Each motor of a twin-motor foam aeroplane hangs on a round firewall at the front of its nacelle. A pair of these parts carries the motor's loads back to the wing spar, one on each side of the motor axis. The datum is the motor axis at the firewall's rear face.

- Firewall: 4 mm thick, with two openings for each part, 3.3 wide and 5.3 high, centred 7.5 above and 7.5 below the axis.
- Spar sleeve: a carbon tube of 9 mm outside diameter, running crosswise 87 aft and 3 above the axis. It is pushed through after this part is in place.
- The part slides into the foam from the front. Room: 12 above and below the axis, 100 aft.
- Load on the pair: 9 N of thrust, and a blade strike of 30 N at 88 mm radius, 2.6 N m.
- 12,000 a year.

The strike decides the section: half of 2.6 N m is 1.3 N m, bending the part in its own plane. That suits a flat plate on edge, laser-cut from 3 mm birch plywood to match the firewall's openings.

It is 22 mm high at the firewall and narrows to 16 mm toward the spar. Four 8 mm holes let glue key the plate to the foam. Through one of them the 16 mm section still has a modulus of 112 mm³, so the stress is about 12 MPa.

The rear end is rounded at 8 mm radius about the sleeve. Its eye is 9.3 mm, loose enough to push the tube through and fill with epoxy, and leaves 3.3 mm of wood around it.

Two tabs, 5 mm high and 3.7 mm long, enter the firewall and stop 0.3 mm short of its front face, so nothing stands proud under the motor. Their tips are chamfered 0.5 mm.

The model, in build123d:

```python
"""Mount cheek. x aft from the nacelle's nose, y up from the motor's axis. Its tabs are glued in the firewall, and the spar's sleeve passes through its eye."""

from build123d import *

CUT_PLAY = 0.15
PLY = 3
PLY_THICK = 4
MOTOR_Z = 109
NACELLE_Y = 185
CHEEK_H = 11
CHEEK_TABS = (5, 10)
SPAR_Y = 272
SPAR_Z = 112
SLEEVE_D = 9
CHEEK_EYE = MOTOR_Z + CHEEK_H - SPAR_Z  # radius of a cheek's end, round the sleeve

x, y = SPAR_Y - NACELLE_Y, SPAR_Z - MOTOR_Z
with BuildPart() as cheek:
    with BuildSketch():
        with BuildLine():
            Polyline((x, CHEEK_H), (0, CHEEK_H), (0, -CHEEK_H), (x / 3, -CHEEK_H), (x / 2, y - CHEEK_EYE), (x, y - CHEEK_EYE))
            ThreePointArc((x, y - CHEEK_EYE), (x + CHEEK_EYE, y), (x, CHEEK_H))
        make_face()
        with GridLocations(0, sum(CHEEK_TABS), 1, 2):
            Rectangle(PLY_THICK - 0.3, CHEEK_TABS[1] - CHEEK_TABS[0], align=(Align.MAX, Align.CENTER))
        chamfer(vertices().group_by(Axis.X)[0], 0.5)
        with Locations((x, y)):
            Circle(SLEEVE_D / 2 + CUT_PLAY, mode=Mode.SUBTRACT)
        with Locations((x / 2, y)), GridLocations(17, 0, 4, 1):  # glue keys
            Circle(4, mode=Mode.SUBTRACT)
    extrude(amount=PLY / 2, both=True)

result = cheek.part
```
